- Second of four shell pieces of an apple-shaped toy, 20 high.
- Datum: spin axis and the lower seam, height 0. Front is -y.
- Outline: a rounded square 67 wide and 71 deep at 0, 76 by 80 at 20, set 2 behind the axis.
- Bowl below: four 3.0 pegs, 3.6 tall, at (±26.5, ±15.5), pressed in by a child.
- Core: a 52 mm square flange, underside at 4.4, must rest on this piece.
- Arms: 4.4 necks at height 0, from x = ±32.2 to ±35, half in each piece. Inside, a flange 5.8 across lies from 31.0 to 32.2. Each arm weighs 1.5 g with its centre about 13 from the axis, and must hold any pose.
- Upper ring on top: carries the upper half of a 4.0 nose peg, which runs from y = -42.3 to -46.5 at height 20.
- Nose and spectacles: the nose's 3.92 bore is pressed over both halves of the peg, with a web 1.0 thick between them. The spectacles' 4.5 square hole sits on the peg's root, behind y = -42.3.
- Switch lever: 2.4 thick, leaves at the rear and dips to 17.9.
- 50,000 a year.

Most of this ring is a 1.6 ABS skin; the work is in what stands inside it. Four 5.6 posts rise to 4.4 and do two jobs: the core's flange rests on them, and the bowl's pegs press into them. Each socket grips on three lands of 18 degrees, 0.08 tight, and is clear between them, so that a child can press it home.

The arms' poses need friction that lasts. A leaf 1.2 thick, 2.8 high and 9 long presses on each arm's flange with 0.35 of bend. That is about 1.3 N and gives at least 0.6 N mm, against 0.2 from the arm's weight. The strain is 0.8%, though ABS will relax somewhat.

The front carries the lower half of the nose peg, so the nose ties this ring to the one above. At the rear, a slot 4 wide ends at 17.8, just under the lever's lowest point, and takes an overeager finger's force. All of it parts along the vertical.

The part in FreeCAD (millimetres):

```python
"""Lower ring. Heights here are 40 more than the brief's: the lower seam lies at z = 40, the upper one at 60."""

import math
import FreeCAD as App
import Part
from FreeCAD import Vector

RIGHT, LEFT = -1, 1
SIDES = RIGHT, LEFT
DRAFT = 0.7  # degrees
PLAY = 0.2  # running clearance
GRIP = 0.08  # interference of pressed pegs
PEG_LAND = 18
SOCKET_ROOM = 0.15
SKIN = [(10, 22, 2.8), (16, 22.9, 3), (20, 24.7, 3), (25, 28.3, 3), (29.3, 33, 3), (33.4, 40, 3), (36.9, 50, 2.9), (37.9, 60, 2.85),
        (37.2, 67, 2.9), (35, 75, 2.95), (31, 82, 2.95), (26, 86.8, 2.9), (20, 90.3, 2.8), (14, 91.5, 2.6), (9, 90.9, 2.3), (3, 89.1, 2)]
SKIN_WALL = 1.6
SKIN_DEEPER, SKIN_BACK = 2.2, 2  # at its widest the plan is deeper than wide, and lies behind the spin axis
CREASE_W = 9
LOW_SEAM = 40
MID_SEAM = 60
PEG_D, PEG_L, SOCKET_D = 3, 3.1, 5.6  # the bowl's pegs, the depth over which the sockets grip them, and the posts round the sockets
BOWL_PEGS = [(x, y) for x in (-26.5, 26.5) for y in (-15.5, 15.5)]
SLOT_W, SLOT_Z = 4, (57.8, 70.5)  # its two ends take a finger's force off the lever
NOSE_PEG_D = 4
NOSE_PEG_L = 4.2
NOSE_ROOT = 4.4
NOSE_RELIEF, NOSE_FLAT = 0.15, 0.55  # the peg's halves spring toward a web in the nose, which keeps it square
FACE_Y = -42.3
SHOULDER_X = 35
NECK_D = 4.4
NECK_L = 2.8
ARM_FLANGE_D = 5.8
FRICTION_X, FRICTION_T, FRICTION_L, FRICTION_H, FRICTION_PRELOAD = 30.6, 1.2, 9, 2.8, 0.35  # leaf that presses on an arm's flange


def polar(radius, angle):
    return Vector(radius * math.cos(math.radians(angle)), radius * math.sin(math.radians(angle)), 0)


FLANGE_Z = 44.4


def pad(xs, ys, zs):
    """A block or pocket between two values on each axis."""
    size = [abs(b - a) for a, b in (xs, ys, zs)]
    return Part.makeBox(*size, Vector(min(xs), min(ys), min(zs)))


def post(at, diameter, zs, draft=DRAFT):
    """A round boss or hole that has its full size at the first height."""
    height = abs(zs[1] - zs[0])
    tip = diameter / 2 - height * math.tan(math.radians(draft))
    return Part.makeCone(diameter / 2, tip, height, Vector(*at, zs[0]), Vector(0, 0, zs[1] - zs[0]))


def socket(at, diameter, zs, lead=0.35):
    """A hole for a peg that is pressed in by hand, with three lands, and a lead-in at its mouth."""
    height = zs[1] - zs[0]
    room = Part.makeCylinder((diameter + SOCKET_ROOM) / 2, height)
    lands = [sector((diameter - GRIP) / 2, diameter, 120 * k, PEG_LAND).extrude(Vector(0, 0, height)) for k in range(3)]
    hole = room.cut(lands).translated(Vector(*at, zs[0]))
    return hole.fuse(post(at, diameter + 0.5, (zs[0], zs[0] + lead), 45))


def prism(span, points):
    """A side profile, given as (x, z), drawn along the y axis."""
    corners = [Vector(x, span[0], z) for x, z in points]
    return Part.Face(Part.makePolygon(corners + corners[:1])).extrude(Vector(0, span[1] - span[0], 0))


def about(middle, width):
    """The two ends of a centred span."""
    return middle - width / 2, middle + width / 2


def sector(inner, outer, middle, angle):
    """A piece of a ring, as a face."""
    ends = middle - angle / 2, middle, middle + angle / 2
    a, b, c = [polar(outer, end) for end in ends]
    d, e, f = [polar(inner, end) for end in reversed(ends)]
    curves = [Part.Arc(a, b, c), Part.LineSegment(c, d), Part.Arc(d, e, f), Part.LineSegment(f, a)]
    return Part.Face(Part.Wire([curve.toShape() for curve in curves]))


def rounded_square(half_width, half_depth, fullness, count):
    """Points round an outline between an ellipse and a rectangle."""
    angles = [2 * math.pi * k / count for k in range(count)]
    radii = [(abs(math.cos(a) / half_width) ** fullness + abs(math.sin(a) / half_depth) ** fullness) ** (-1 / fullness) for a in angles]
    return [(r * math.cos(a), r * math.sin(a)) for r, a in zip(radii, angles)]


def skin(depth=0.0):
    """The whole apple as one solid, depth inside its outer face."""
    curve = Part.BSplineCurve()
    curve.interpolate([Vector(*row) for row in SKIN])
    profile, length = curve.toShape(), curve.length()
    widest, sections = max(row[0] for row in SKIN), []
    for k in range(25):
        at = curve.parameterAtDistance(length * k / 24, curve.FirstParameter)
        point, way = profile.valueAt(at), profile.tangentAt(at)
        half, z, fullness = point.x, point.y, point.z
        share = math.sin(math.pi / 2 * half / widest)
        crease = (0.4 + 0.06 * (widest - half)) * share**2
        half, z = half - depth * way.y, z + depth * way.x
        plan = rounded_square(half, half + SKIN_DEEPER * share, fullness, 40)
        points = [Vector(x, y - math.copysign(crease, y) * math.exp(-((x / CREASE_W) ** 2)) * abs(y) / half + SKIN_BACK * share, z)
                  for x, y in plan]
        outline = Part.BSplineCurve()
        outline.interpolate(Points=points, PeriodicFlag=True, Parameters=[float(i) for i in range(41)])
        sections.append(Part.Wire([outline.toShape()]))
    return Part.makeLoft(sections, True, False, False, 8)


def storey(low, high, depth=0.0):
    """The slice of the apple between two heights."""
    return skin(depth).common(Part.makeBox(100, 100, high - low, Vector(-50, -50, low)))


def neck_bore(side):
    """The bearing of an arm, half in the bowl and half in the lower ring."""
    length = NECK_L + 0.4
    start = max(side * SHOULDER_X, side * (SHOULDER_X - length))
    return Part.makeCylinder((NECK_D + PLAY) / 2, length, Vector(start, 0, LOW_SEAM), Vector(-1, 0, 0))


def half_nose_peg(way):
    """One half of the peg that carries spectacles and nose; way is 1 above the seam and -1 below."""
    tip_y = FACE_Y - NOSE_PEG_L
    peg = Part.makeCylinder(NOSE_PEG_D / 2, NOSE_PEG_L, Vector(0, tip_y, MID_SEAM), Vector(0, 1, 0))
    peg = peg.makeChamfer(0.4, [min(peg.Edges, key=lambda e: e.CenterOfMass.y)])
    peg = peg.cut(pad(about(0, NOSE_ROOT), (FACE_Y, tip_y), about(MID_SEAM, 2 * NOSE_FLAT)))
    peg = peg.fuse(pad(about(0, NOSE_ROOT), (FACE_Y, -36.8), about(MID_SEAM, NOSE_ROOT)))
    return peg.common(pad(about(0, 10), (-50, -30), (MID_SEAM + way * NOSE_RELIEF, MID_SEAM + way * 5)))


inner_x = SHOULDER_X - NECK_L
ring = storey(LOW_SEAM, MID_SEAM)
ring = ring.fuse([pad((side * (inner_x + 0.6), side * SHOULDER_X), about(0, 8.2), (LOW_SEAM, LOW_SEAM + 6)) for side in SIDES])

kept = []
for x, y in BOWL_PEGS:  # sockets, on which the core stands
    kept.append(post((x, y), SOCKET_D, (LOW_SEAM, FLANGE_Z)))
    kept.append(pad((x, x * 1.35), about(y, 1.4), (LOW_SEAM, FLANGE_Z - 1.4)))
for side in SIDES:
    kept.append(pad((side * inner_x, side * 36), about(0, 8.2), (LOW_SEAM, LOW_SEAM + 3.4)))
ring = ring.cut(storey(LOW_SEAM - 1, MID_SEAM + 1, SKIN_WALL).cut(kept))

for at in BOWL_PEGS:
    ring = ring.cut(socket(at, PEG_D, (LOW_SEAM, LOW_SEAM + PEG_L)))
    ring = ring.cut(post(at, PEG_D + 0.3, (FLANGE_Z, LOW_SEAM + PEG_L), 2))
for side in SIDES:
    ring = ring.cut(pad((side * 30, side * inner_x), about(0, ARM_FLANGE_D + 2 * PLAY), (LOW_SEAM, LOW_SEAM + 5)))
    ring = ring.cut(neck_bore(side))
    leaf_z, nose_x = (LOW_SEAM, LOW_SEAM + FRICTION_H), inner_x - 1.2 + FRICTION_PRELOAD
    ring = ring.fuse([
        pad((side * (FRICTION_X - FRICTION_T), side * FRICTION_X), (-1.2, FRICTION_L + 1), leaf_z),
        pad((side * (FRICTION_X - FRICTION_T), side * 32.9), (FRICTION_L, FRICTION_L + 1.4), leaf_z),
        prism(about(0, 1.6), [(side * x, LOW_SEAM + z) for x, z in ((FRICTION_X, 0), (nose_x, 1.3), (nose_x, 2.1), (FRICTION_X, FRICTION_H))]),
    ])
    ring = ring.cut(pad((side * 35, side * 39), about(0, 9), (MID_SEAM, MID_SEAM - 0.4)))  # relief in the seam
ring = ring.cut(pad(about(0, SLOT_W), (38, 44), (MID_SEAM, SLOT_Z[0])))
ring = ring.fuse(half_nose_peg(-1))

result = ring.removeSplitter()
Part.show(result)
```
